One shaft links the motor of an underwater vehicle straight to its propeller. Stations run aft from the front face of the thrust bearings.

- Front ball bearing, 25 mm bore: −240 to −225.
- Motor rotor, 40 mm bore, bonded on from the front: −205 to −25.
- Thrust bearing pair, 35 mm bore: 0 to 34, then a locknut M35 × 1.5 up to 45.3.
- Face seal, 30 mm: 46 to 90. Ceramic bearing, 30 mm bore: 231 to 240.
- Propeller: hub from 264 to 340, 25 mm bore, key 8 × 7 × 50. An M10 screw on the axis holds it through an end cone.
- Torque 45 N m, 60 at the peak, at 600 rpm; thrust 600 N forward.
- Oil ahead of the seal, sea water behind it.
- 20 a year.

Sea water reaches the rear half, so the whole shaft is 316. It is turned from one bar, with the tailstock steadying its 573 mm.

Diameters fall from a 45 mm collar toward both ends, so everything slides on. The collar stops the rotor on its front side and the thrust bearings on its rear one. The locknut clamps the bearings against it, and passes the forward thrust to them. The propeller sits against the step from 30 to 25 mm.

The rotor's seat is 39.94 mm and the ceramic bearing's 29.96, which leaves room for retaining compound. The steel bearings' seats, drawn at 25 and 35 mm, are finished to k5, a few microns tight. Over the rotor's length, 60 N m loads the bond with only 0.13 MPa.

Torque is worst at the keyway, 4 mm deep in the 25 mm end. Taken as a 21 mm round, it sees 33 MPa in shear, well inside what 316 bears. An M10 thread, 22 mm deep, takes the axial screw. Last, the shaft is passivated.

CAD program (FreeCAD, mm):

```python
"""Propeller shaft. z runs aft; z = 0 lies 50 aft of the thrust bearings' front face, so a station is z + 50."""

import math
import FreeCAD as App
import Part
from FreeCAD import Vector

BULKHEAD_X = 7390
STATOR_L = 180
STATOR_END = -75
THRUSTER_FLANGE = 24
THRUSTER_SPIGOT = 26
THRUSTER_TUBE_L = 277
BEARING_Z = -THRUSTER_FLANGE - THRUSTER_SPIGOT
THRUST_BEARING = (35, 72, 17)
FRONT_BEARING = (25, 52, 15)
BELL_Z = -THRUSTER_FLANGE - THRUSTER_TUBE_L
SHAFT_D, PROPELLER_BORE, KEY = 30, 25, (8, 7, 50)  # parallel key to DIN 6885
PROPELLER_X = 7604
PROPELLER_HUB_L = 76


def tan(angle):
    return math.tan(math.radians(angle))


def chamfered(corners):
    """An outline from corners (a, b), or (a, b, chamfer)."""
    points = []
    for k, corner in enumerate(corners):
        here = Vector(*corner[:2])
        if len(corner) == 2:
            points.append(corner)
            continue
        for other in (corners[k - 1], corners[(k + 1) % len(corners)]):
            point = here + (Vector(*other[:2]) - here).normalize() * corner[2]
            points.append((point.x, point.y))
    return points


def half_section(corners):
    """The sketch of a turned piece, from corners (radius, z)."""
    points = [Vector(r, 0, z) for r, z in chamfered(corners)]
    return Part.Face(Part.makePolygon(points + points[:1]))


def turned(corners):
    return half_section(corners).revolve(Vector(0, 0, 0), Vector(0, 0, 1), 360)


def groove(r, root, z, width):
    return [(r, z), (root, z), (root, z + width), (r, z + width)]


COARSE = {3: 0.5, 4: 0.7, 5: 0.8, 6: 1, 8: 1.25, 10: 1.5, 12: 1.75, 16: 2, 20: 2.5}


def tapped(d, thread):
    """What the drill and tap take away, from a mouth at z = 0 downwards."""
    pitch = COARSE[d]
    depth = thread + 3 * pitch
    r, core = d / 2, (d - pitch) / 2
    return turned([(0, 2), (r, 2), (r, -thread), (core, -thread), (core, -depth), (0, -depth - core * tan(31))])


THRUST_BORE_Z = BEARING_Z + 2 * THRUST_BEARING[2]
PROPELLER_Z = PROPELLER_X - BULKHEAD_X
SHAFT_START, SHAFT_END = BELL_Z + THRUSTER_SPIGOT - FRONT_BEARING[2] - 1, PROPELLER_Z + PROPELLER_HUB_L - 8
ROTOR_BORE, LOCKNUT_END = 40, THRUST_BORE_Z + 12
ROTOR_FIT, SHAFT_FIT = ROTOR_BORE / 2 - 0.03, SHAFT_D / 2 - 0.02  # play for retaining compound, under the rotor and the ceramic bearing
SHAFT = [(0, SHAFT_START), (FRONT_BEARING[0] / 2, SHAFT_START, 0.5), (FRONT_BEARING[0] / 2, BELL_Z + THRUSTER_SPIGOT), (16, BELL_Z + THRUSTER_SPIGOT), (16, STATOR_END - STATOR_L),
         (ROTOR_FIT, STATOR_END - STATOR_L, 1), (ROTOR_FIT, STATOR_END), (22.5, STATOR_END), (22.5, BEARING_Z), (THRUST_BEARING[0] / 2, BEARING_Z),
         *groove(THRUST_BEARING[0] / 2, 16.3, THRUST_BORE_Z - 2, 3), (THRUST_BEARING[0] / 2, LOCKNUT_END, 1), (SHAFT_FIT, LOCKNUT_END), (SHAFT_FIT, PROPELLER_Z, 0.5),
         (PROPELLER_BORE / 2 - 0.01, PROPELLER_Z), (PROPELLER_BORE / 2 - 0.01, SHAFT_END, 1), (0, SHAFT_END)]


def keyway(x, z):
    """A round-ended slot for the key, from its floor at x outwards, starting at z."""
    r = KEY[0] / 2
    low, high = z + r, z + KEY[2] - r
    outline = Part.Wire([
        Part.LineSegment(Vector(x, -r, low), Vector(x, -r, high)).toShape(),
        Part.Arc(Vector(x, -r, high), Vector(x, 0, high + r), Vector(x, r, high)).toShape(),
        Part.LineSegment(Vector(x, r, high), Vector(x, r, low)).toShape(),
        Part.Arc(Vector(x, r, low), Vector(x, 0, low - r), Vector(x, -r, low)).toShape(),
    ])
    return Part.Face(outline).extrude(Vector(KEY[1], 0, 0))


shaft = turned(SHAFT)
shaft = shaft.cut(tapped(10, 22).translated(Vector(0, 0, SHAFT_END)))
shaft = shaft.cut(keyway(PROPELLER_BORE / 2 - 4, PROPELLER_Z + 8))

result = shaft
Part.show(result)
```
